Two of these sit on the top edge of a wooden game controller. Each holds its two plates together, carries one end of the trigger levers' pin and guides the battery cover.

Measure down from the plates' top edge and back from the face plate's front.

- Face plate: 0 to 2.5 mm back. Back plate: 7.5 to 10 mm back. Each has a notch 2.42 mm wide and 2.5 mm deep in its top edge.
- A circuit board between the plates begins 8.8 mm down.
- Pin: 2 mm in diameter, 14 mm back, level with the top edge, square to this part.
- Cover: 2.5 mm thick, its middle 24.05 mm back. It slides in from the top, and its ears end 14 mm down.

A 20 N finger on a lever can bring 40 N to the pin at one clip. 40,000 a year.

The notches are 2.42 mm wide, so a 2.5 mm plywood piece presses into them. All its other features lie in one plane, so the laser cuts it whole, with the face grain running front to back.

Two jaws, 2.42 mm wide, grip the plates. They reach 7.5 mm down, short of the circuit board, and leave a 2.5 mm neck that fills the notches. The clip stands 2.5 mm in front of the face and is 30.8 mm deep overall.

The pin's hole is 2.2 mm, in a round boss of 4.5 mm radius that rises above the edge. 40 N on the pin presses the wood with 40 / (2 x 2.5) = 8 MPa. Only friction keeps the jaws from pulling off upwards, so that hold has to be tested.

For the cover there is a groove 2.8 mm wide and 14 mm long between rails of about 2.9 mm. Its mouth is flared by 1 mm.

The model, in build123d:

```python
"""Pad clip. Hooks over both plates, and carries the lever pin and the cell cover. x is the gamepad's height, y its depth: the plates' top edge is at x = 84, the face plate's front at y = 0, and y falls toward the back."""

from build123d import *

PLY = 2.5  # set, with the kerf, to each batch of sheet as measured
GRIP = 0.08  # interference in plywood
SLIP = 0.3  # play where a piece slides into a laser-cut opening
LEAD_IN = 0.4  # on the corners of the jaws' mouths
CLEAR_D = 2.2
CLIP_NECK = 2.5
AAA = (10.3, 44.3, 2, 52, 24, 12.5, (-15, 15), 6.8)
PAD_H, PAD_GAP = 84, 5
PAD_HOOK = 7.5
PIN_Z = -14
PIN_BOSS_R = 4.5
BACK_Z = -2 * PLY - PAD_GAP
COVER_Z = BACK_Z - AAA[5] - SLIP - PLY
COVER_EAR_Y = 70
RAIL = 3
RAIL_FLARE = 1
ONWARD = (Align.MIN, Align.CENTER)


def near(shapes, *points):
    """The vertex or edge that lies closest to each point."""
    return [shapes.sort_by_distance(p)[0] for p in points]


low, corner, cover = PAD_H - PAD_HOOK, (Align.MIN, Align.MIN), COVER_Z + PLY / 2
with BuildPart() as clip:
    with BuildSketch() as sketch:
        with Locations((low, COVER_Z - RAIL)):
            Rectangle(PAD_HOOK, PLY - COVER_Z + RAIL, align=corner)
        with Locations((COVER_EAR_Y - RAIL, cover)):  # rails that guide the cover's ears
            Rectangle(PAD_H - COVER_EAR_Y + RAIL, PLY + 2 * RAIL, align=ONWARD)
        fillet([v for v in sketch.vertices() if v.X < PAD_H - 1 or v.Y > 0], 1.8)
        with Locations((PAD_H, PIN_Z - 0.6)):
            Circle(PIN_BOSS_R)
        with Locations((PAD_H - CLIP_NECK, -PLY / 2), (PAD_H - CLIP_NECK, BACK_Z + PLY / 2)):
            Rectangle(PAD_HOOK, PLY - GRIP, align=(Align.MAX, Align.CENTER), mode=Mode.SUBTRACT)
        chamfer([v for v in sketch.vertices() if abs(v.X - low) < 0.01 and BACK_Z < v.Y < 0], LEAD_IN)
        with Locations((COVER_EAR_Y, cover)):
            Rectangle(PAD_H - COVER_EAR_Y, PLY + SLIP, align=ONWARD, mode=Mode.SUBTRACT)
        chamfer(near(sketch.vertices(), *[(PAD_H, cover + s * PLY / 2) for s in (-1, 1)]), RAIL_FLARE)
        with Locations((PAD_H, PIN_Z)):
            Circle(CLEAR_D / 2, mode=Mode.SUBTRACT)
    extrude(amount=PLY)

result = clip.part
```
